- Closes one side of a robot's forearm over a belt drive, and comes off for service.
- Datum: the point where the wrist axis meets the flat edge of the forearm casting.
- The casting's edge is 111 mm high at the root and narrows to 89 at a round tip about the wrist axis.
- The elbow's face, against which the forearm turns, is 200 mm behind the datum.
- M3 threads in that edge, as (behind, up): (190, 50), (190, -50), (71, 46), (71, -45), (65, 27), (-40, 0).
- Pulleys stand up to 9.5 mm proud of the edge plane; the one on the wrist axis should be visible with the cover on. The motor's pulley is at (151.5, -22), also as (behind, up), 26 mm across and 8.5 mm proud.
- Load: a leaning hand. Dry room.
- 600 a year, in white, flush with the casting.

At 600 a year a simple two-part mould pays, so the cover is ABS with a 2.5 mm wall, and everything in it opens along one pull.

The outside carries on the casting's outline and bulges to about 17 mm over the edge plane. That leaves 5 mm over the pulley on the wrist axis, and the crown stiffens the wall against a hand. But the wall slopes toward its sides, and with a side crown of 5 mm it would clear the edge of the motor's pulley by only 0.7 mm. A push of 100 N there would bend a flat wall of this size by about 2 mm; the crown takes off a part of that, but not surely enough to keep the wall off the pulley. So the side crown is 8 mm, which leaves 2.3 mm at that edge. Toward the rear it falls back to less than 6 mm, so that the cover meets the elbow's outline within 1 mm.

Each screw sits at the bottom of a well with 1.5° of draft, where 2.5 mm of plastic lies flat on the casting, so tightening a screw doesn't bend the shell. Five wells are notches open to the edge; the sixth lies inside the outline and is round. The holes are 3.9 mm for M3, which takes up the scatter in moulding shrinkage. The shrinkage itself, about 0.5% or 1.2 mm over the 230 mm between the end screws, is allowed for in the mould.

The rear edge keeps 1 mm off the elbow's face. On the wrist axis a shallow dimple has a slot of about 13 by 3.5 mm through which the pulley can be seen. The slot is open, so the cover doesn't keep splashes out. It does keep a fingertip out: the pulley turns 5 mm behind the wall, and ISO 13857 asks for 20 mm behind a slot 7 mm wide, but only 2 mm behind one of up to 4 mm.

The part in build123d (millimetres):

```python
"""Far forearm cover.

The origin is on the forearm's middle line, inside the elbow, 338 mm behind the wrist axis. The brief's datum is at (-46, -338, 0);
-X is out of the casting, +Y behind and +Z up.
"""

import math
from collections import namedtuple
from functools import cache
from build123d import *

FOREARM = 338
MIDDLE = (0, 0)
J5_AT = (-FOREARM, 0)
MOULD_DRAFT = 1.5
COVER_WALL = 2.5
SEAM = 0.5
SEAM_DRAFT = 0.5
ELBOW_ROWS = (
    (-94, 47, 3, -62, 3, 2, 10, 8),
    (-72, 51, 4, -71, 3, 40, 12, 7),
    (-45, 53, 4, -76, 3, 57, 16, 6),
    (-10, 53, 4, -75, 3, 58, 18, 5),
    (28, 53, 4, -66, 3, 58, 17, 5),
    (66, 53, 4, -55, 3, 58, 16, 5),
    (104, 54, 5, -53, 4, 57.5, 13, 5),
    (123, 54.5, 5, -53.5, 4.5, 56, 9.5, 5),
    (143, 55, 5, -54, 5, 53.5, 4, 5),
)
FOREARM_ROWS = (
    (134, 55, 5, -54, 5, 54, 5, 5),  # as the elbow's last row
    (185, 55, 8, -54, 5, 54, 5, 5),  # from here on the side crown keeps the wall off the pulleys
    (236, 55, 8, -52, 5, 53, 5, 5),
    (287, 55, 8, -48, 4, 49, 4, 5),
    (338, 55, 8, -43.5, 3, 43.5, 3, 5),
)
LID_SEAM, LID_FRONT, LID_PAD, LID_PAD_AT, LID_PAD_TOP, LID_PAD_HOLES = 38, -116, (27, 9), (0, -65), 74.5, 15
FOREARM_BACK = -139
FORK_SEAM = 46
TIP_SCREW = (-FOREARM - 40, 0)
DIMPLE_D, DIMPLE_X = 20, 62.2


def point(side, level, spot=MIDDLE):
    k = "XYZ".index(side[1])
    return Vector(*spot[:k], level, *spot[k:])


def sign(side):
    return 1 if side[0] == "+" else -1


def way(side):
    return point(side, sign(side))


def on(side, level, spot=MIDDLE, turn=0):
    """The place whose z looks toward that side."""
    return Plane(point(side, level, spot), point(side, 0, (1, 0)), way(side)).location * Rot(0, 0, turn)


def polar(radius, angle, at=MIDDLE):
    return at[0] + radius * math.cos(math.radians(angle)), at[1] + radius * math.sin(math.radians(angle))


def corners(wide, high, at=MIDDLE):
    return tuple((at[0] + a * wide / 2, at[1] + b * high / 2) for a, b in ((-1, -1), (1, -1), (1, 1), (-1, 1)))


def span(a0, a1, b0, b1):
    return (a0, b0), (a1, b0), (a1, b1), (a0, b1)


def slope(degrees):
    return math.tan(math.radians(degrees))


def rod(side, d, start, end, at=MIDDLE, draft=0):
    """A round boss of diameter d at its end, thicker toward its start by the draft."""
    plane, long = Plane(on(("+" if end > start else "-") + side[1], start, at)), abs(end - start)
    return Solid.make_cone(d / 2 + long * slope(draft), d / 2, long, plane) if draft else Solid.make_cylinder(d / 2, long, plane)


def contour(side, level, outline, r=0, grow=0):
    wire = Wire.make_polygon([point(side, level, spot) for spot in outline])
    if grow:
        wire = wire.offset_2d(grow, kind=Kind.INTERSECTION)
    face = Face(wire)
    return face.fillet_2d(r + grow, face.vertices()).outer_wire() if r else wire


def prism(side, outline, start, end, r=0):
    return Solid.extrude(Face(contour(side, start, outline, r)), point(side, end - start))


def drafted(side, outline, levels, widest, draft, r=0):
    """A prism through these levels, with draft from the level where it is widest. The outline is its smallest."""
    reach = max(abs(level - widest) for level in levels)
    return Solid.make_loft([contour(side, level, outline, r, 0.01 + (reach - abs(level - widest)) * slope(draft)) for level in levels], ruled=True)


def broken(profile):
    """A lathe profile of (radius, z) with each third value, a chamfer, worked in."""
    out = []
    for before, here, after in zip(profile[-1:] + profile[:-1], profile, profile[1:] + profile[:1]):
        for other in (before, after) if len(here) > 2 else (None,):
            part = here[2] / math.dist(here[:2], other[:2]) if other else 0
            out.append(tuple(a + (b - a) * part for a, b in zip(here[:2], other or here)))
    return out


def half_section(profile):
    return Face(Wire.make_polygon([(r, 0, z) for r, z in broken(profile)]))


def spun(profile):
    return Solid.revolve(half_section(profile), 360, Axis.Z)


def crowned(level, half, side, low, low_crown, high, high_crown, corner):
    """Four shallow arcs with rounded corners."""
    middle = (low + high) / 2
    arcs = [
        Edge.make_three_point_arc(*[(x, y, level) for x, y in points])
        for points in (
            ((half, low), (half + side, middle), (half, high)),
            ((half, high), (0, high + high_crown), (-half, high)),
            ((-half, high), (-half - side, middle), (-half, low)),
            ((-half, low), (0, low - low_crown), (half, low)),
        )
    ]
    arcs = [arc.trim(corner / arc.length, 1 - corner / arc.length) for arc in arcs]
    edges, pull = [], 0.6 * corner
    for a, b in zip(arcs, arcs[1:] + arcs[:1]):
        edges += [a, Edge.make_bezier(a @ 1, a @ 1 + (a % 1) * pull, b @ 0 - (b % 0) * pull, b @ 0)]
    return Wire(edges)


@cache
def limb(rows, wall=0, ahead=False, round_end=True):
    """A link lofted through its rows, up or ahead, and closed round its joint axis. With a wall: the room inside it."""
    sections = []
    for k, (level, half, side, low, low_crown, high, high_crown, corner) in enumerate(rows):
        a, b = (rows[max(k - 1, 0)], rows[k + 1]) if k + 1 < len(rows) else (rows[k], rows[k])
        thick = [wall * math.hypot(1, (b[i] - a[i]) / (b[0] - a[0] or 1)) for i in (1, 3, 5)]
        sections.append(crowned(level, half - thick[0], side, low + thick[1], low_crown, high - thick[2], high_crown, max(corner - wall, 3)))
    body = Solid.make_loft(sections)
    if round_end:
        centre = (0, (low + high) / 2, level)
        body = body.fuse(Solid.revolve(Face(sections[-1]).split(Plane(centre, z_dir=(0, 1, 0))), 180, Axis(centre, (1, 0, 0))))
    return body.solid().moved(Rot(90 * ahead, 0, 0))


def elbow_skin(wall=0):
    return limb(ELBOW_ROWS, wall, ahead=True, round_end=False)


def forearm_skin(wall=0):
    return limb(FOREARM_ROWS, wall, ahead=True)


Cover = namedtuple("Cover", "skin side zone screws")
ELBOW_LID = Cover(elbow_skin, "+Z", lambda: drafted("+Z", span(-110, 110, LID_FRONT + SEAM, 140), (LID_SEAM, 130), 130, SEAM_DRAFT), tuple(
    ((s * x, y), LID_SEAM, 90 - 90 * s) for s in (-1, 1) for x, y in ((51, -97), (49, -24), (47, 58))))
NEAR_COVER, FAR_COVER = (
    Cover(forearm_skin, side, lambda side=side: prism(side, span(-440, -80, -110, 110), sign(side) * FORK_SEAM, sign(side) * 110), tuple(
        (spot, sign(side) * FORK_SEAM, angle) for spot, angle in (((-148, 50), 90), ((-148, -50), 270), ((-267, 46), 90), ((-267, -45), 270), (TIP_SCREW, 180), ((-273, 27), None))))
    for side in ("+X", "-X"))
WELL_D, WELL_DEEP, COVER_HOLE = 6.6, 45, 3.9
SIGHT_SLOT = tuple(polar(6.6, 57 + angle, J5_AT) for angle in (-14, 14, 166, 194))  # with its draft under 4 mm wide, to keep a fingertip out


def well(side, spot, start, angle, d):
    """A screw well with draft, open to one side if it is a notch."""
    wires = []
    for rise in (0, WELL_DEEP):
        r = d / 2 + rise * slope(MOULD_DRAFT)
        flare = r + 3
        outline = [Edge.make_circle(r)] if angle is None else [Edge.make_three_point_arc((0, r), (-r, 0), (0, -r)), *Wire.make_polygon([(0, -r), (24, -flare), (24, flare), (0, r)], close=False).edges()]
        wires.append(Wire(outline).moved(on(side, start + sign(side) * rise, spot, sign(side) * (angle or 0))))
    return Solid.make_loft(wires, ruled=True)


def cover_windows(cover):
    """A forearm cover has a dimple on the wrist axis, with a sight slot in it."""
    if cover.skin is not forearm_skin:
        return []
    out = sign(cover.side)
    dimple = spun([(0, 0), (DIMPLE_D / 2 - 2, 0), (DIMPLE_D / 2 + 2, 2), (0, 2)]).moved(on(cover.side, out * DIMPLE_X, J5_AT))
    return [dimple, drafted(cover.side, SIGHT_SLOT, (out * (DIMPLE_X - 3), out * 65), out * 65, 3, r=1.4)]


@cache
def cover_outside(cover):
    with BuildPart() as body:
        add(cover.skin())
        if cover.skin is forearm_skin:
            add(drafted("+X", span(-400, FOREARM_BACK - 0.6, -90, 90), (-70, 0, 70), 0, MOULD_DRAFT), mode=Mode.INTERSECT)
            add(cover_windows(cover), mode=Mode.SUBTRACT)
        if cover is ELBOW_LID:
            add(drafted("+Z", corners(*LID_PAD, LID_PAD_AT), (LID_PAD_TOP - 4, LID_PAD_TOP), LID_PAD_TOP - 4, 10, r=4))
            add([rod("+Z", 3, LID_PAD_TOP + 1, LID_PAD_TOP - 2, (s * LID_PAD_HOLES / 2, LID_PAD_AT[1]), 3) for s in (-1, 1)], mode=Mode.SUBTRACT)
        add([well(cover.side, spot, level + sign(cover.side) * COVER_WALL, angle, WELL_D) for spot, level, angle in cover.screws], mode=Mode.SUBTRACT)
    return body.part


@cache
def cover_inside(cover):
    with BuildPart() as body:
        add(cover.skin(COVER_WALL))
        if cover.skin is forearm_skin:
            add(drafted("+X", span(-400, FOREARM_BACK - 0.6 - COVER_WALL, -90, 90), (-70, 0, 70), 0, MOULD_DRAFT), mode=Mode.INTERSECT)
        add([well(cover.side, spot, level - sign(cover.side), angle, WELL_D + 3.4) for spot, level, angle in cover.screws], mode=Mode.SUBTRACT)
    return body.part


def cover_pins(cover):
    out = sign(cover.side)
    return [rod(cover.side, COVER_HOLE, level - out * 2, level + out * COVER_WALL, spot) for spot, level, _ in cover.screws]


cover = FAR_COVER

with BuildPart() as shell:
    add(cover_outside(cover))
    add(cover.zone(), mode=Mode.INTERSECT)
    add(cover_inside(cover), mode=Mode.SUBTRACT)
    add(cover_pins(cover), mode=Mode.SUBTRACT)

result = shell.part
```
